- Carries the turn of a height dial through the sealed top of a mower's chassis to a gear inside.
- Datum: lower face of the chassis boss it turns in. The boss is 18.4 mm long with a 14.4 mm bore. Its top 2.7 mm is widened to 17.2 mm for a 14 x 2 O-ring.
- Above: the dial's hub starts at z +18.7. Its socket is 7 mm deep and 13.55 mm round, with flats 11.15 mm apart. A 3.5 x 13 screw with a 6.7 mm head holds the dial. It must come from inside, and no water may follow it.
- Below: a gear of 28 teeth, module 1, on an axis 28 mm away, from z -9.8 to -2.3. A drum beneath reaches up to z -9.8.
- Both gears turn 270°, at equal speed. The spindle comes down into mesh from above, unseen.
- About 0.2 N m, by hand, a few times a month. 40,000 a year.

Equal speed on a 28 mm axis means a second gear of 28 teeth. At 0.2 N m its teeth carry 14 N, little enough for acetal, which also turns in the plastic boss without seizing. Gear, shaft and dial seat are one moulding.

The gear ends 1 mm above the drum. Its teeth are pointed over the lowest 1.2 mm, so they slip into mesh as the housing closes. A 17 mm collar above it stops the spindle under the boss.

The shaft tapers from 14.2 to 13.9 mm and squeezes the O-ring by about a sixth. The mould parts down at the gear, so no seam crosses the sealing surface. At the top, flats 11 mm apart turn the dial. The shaft is hollow: the screw goes up the middle, and its head bears on a web 1.85 mm thick, which is 3 mm less the 1.15 mm seat in the top face. That seat takes a small O-ring round the screw, which closes that path to water.

CAD program (FreeCAD, mm):

```python
"""Dial spindle, upright on its own axis. The lower face of the chassis boss, the brief's datum, lies at z = 186.3 here."""

import math
import FreeCAD as App
import Part
from FreeCAD import Vector

SMALL_GROOVE_DEPTH = 1.15
SCREW_RING_SEAT_D = 8  # for a 4 x 1.5 O-ring round each screw that passes the sealed wall
CUTTER_Y = 97
HEIGHT_GEAR_Z, HEIGHT_GEAR_W, TOOTH_POINT = 177.5, 6.5, 1.2
DIAL_Y = 125
HEIGHT_TEETH = DIAL_Y - CUTTER_Y  # two equal gears of module 1
SPINDLE_D = 14
SPINDLE_FLATS = 11
DIAL_SEAT_Z = 205
SPINDLE_TOP_Z = 212


def polar(radius, angle):
    return Vector(radius * math.cos(math.radians(angle)), radius * math.sin(math.radians(angle)), 0)


def oblong(width, length, z):
    x, y = width / 2, length / 2
    return Part.makePolygon([Vector(x, -y, z), Vector(x, y, z), Vector(-x, y, z), Vector(-x, -y, z), Vector(x, -y, z)])


def lean(z0, z1, draft):
    return abs(z1 - z0) * math.tan(math.radians(draft))


def peg(d, z0, z1, draft=0):
    """A round peg or hole that has the diameter d at z0 and narrows toward z1."""
    base, way = Vector(0, 0, z0), Vector(0, 0, math.copysign(1, z1 - z0))
    if draft:
        return Part.makeCone(d / 2, d / 2 - lean(z0, z1, draft), abs(z1 - z0), base, way)
    return Part.makeCylinder(d / 2, abs(z1 - z0), base, way)


def flatted(d, across_flats, z0, z1, draft=0):
    """A round with two flats."""
    narrowing = 2 * lean(z0, z1, draft)
    ends = [oblong(2 * d, across_flats, z0), oblong(2 * d - narrowing, across_flats - narrowing, z1)]
    return peg(d, z0, z1, draft).common(Part.makeLoft(ends, True, True))


def toothed(module, teeth, shift=0, backlash=0.1, tip=1, root=1.25):
    """An involute spur gear, 20 degrees, with a tooth on +x. With tip and root swapped and negative backlash it is the inside of a ring gear."""
    pitch, pressure = module * teeth / 2, math.radians(20)
    base, top, foot = pitch * math.cos(pressure), pitch + module * (tip + shift), pitch - module * (root - shift)

    def involute(r):
        a = math.acos(min(base / r, 1))
        return math.tan(a) - a

    def half(r):
        return math.degrees((module * (math.pi / 2 + 2 * shift * math.tan(pressure)) - backlash) / (2 * pitch) + involute(pitch) - involute(r))

    def at(r, side, k):
        return polar(r, 360 * k / teeth + side * half(r))

    start, edges = max(base, foot), []
    middle = 0.6 * start + 0.4 * top
    for k in range(teeth):
        if start > foot:
            edges.append(Part.LineSegment(at(foot, -1, k), at(start, -1, k)).toShape())
        edges.append(Part.Arc(at(start, -1, k), at(middle, -1, k), at(top, -1, k)).toShape())
        edges.append(Part.LineSegment(at(top, -1, k), at(top, 1, k)).toShape())
        edges.append(Part.Arc(at(top, 1, k), at(middle, 1, k), at(start, 1, k)).toShape())
        if start > foot:
            edges.append(Part.LineSegment(at(start, 1, k), at(foot, 1, k)).toShape())
        edges.append(Part.LineSegment(at(foot, 1, k), at(foot, -1, (k + 1) % teeth)).toShape())
    return Part.Wire(edges)


def height_teeth(back, point):
    """The teeth are pointed toward the mating gear, which slides into mesh as the chassis is closed."""
    neck = point + math.copysign(TOOTH_POINT, back - point)
    full = toothed(1, HEIGHT_TEETH, 0, 0.2).translated(Vector(0, 0, neck))
    pointed = toothed(1, HEIGHT_TEETH, 0, 1.2, 0.3).translated(Vector(0, 0, point))
    body = Part.Face(full).extrude(Vector(0, 0, back - neck))
    return body.fuse(Part.makeLoft([full, pointed], True, True))


SPINDLE_HOLE = 3.8

top = HEIGHT_GEAR_Z + HEIGHT_GEAR_W
spindle = height_teeth(top, HEIGHT_GEAR_Z).rotated(Vector(0, 0, 0), Vector(0, 0, 1), 180 / HEIGHT_TEETH)
section = [(6.5, HEIGHT_GEAR_Z), (10.8, HEIGHT_GEAR_Z), (10.6, top - 2.5), (6.7, top - 2.5)]
outline = Part.makePolygon([Vector(r, 0, z) for r, z in section + section[:1]])
spindle = spindle.cut(Part.Face(outline).revolve(Vector(0, 0, 0), Vector(0, 0, 1), 360))
spindle = spindle.multiFuse([
    peg(SPINDLE_D + 3, top, top + 2),
    peg(SPINDLE_D + 0.2, top + 2, DIAL_SEAT_Z, 0.5),
    flatted(SPINDLE_D - 0.6, SPINDLE_FLATS, DIAL_SEAT_Z, SPINDLE_TOP_Z, 0.6),
]).removeSplitter()
spindle = spindle.cut(peg(7.6, SPINDLE_TOP_Z - 3, HEIGHT_GEAR_Z, -0.6))
spindle = spindle.cut(peg(SPINDLE_HOLE, SPINDLE_TOP_Z - 3, SPINDLE_TOP_Z))
spindle = spindle.cut(peg(SCREW_RING_SEAT_D, SPINDLE_TOP_Z, SPINDLE_TOP_Z - SMALL_GROOVE_DEPTH))

result = spindle.removeSplitter()
Part.show(result)
```
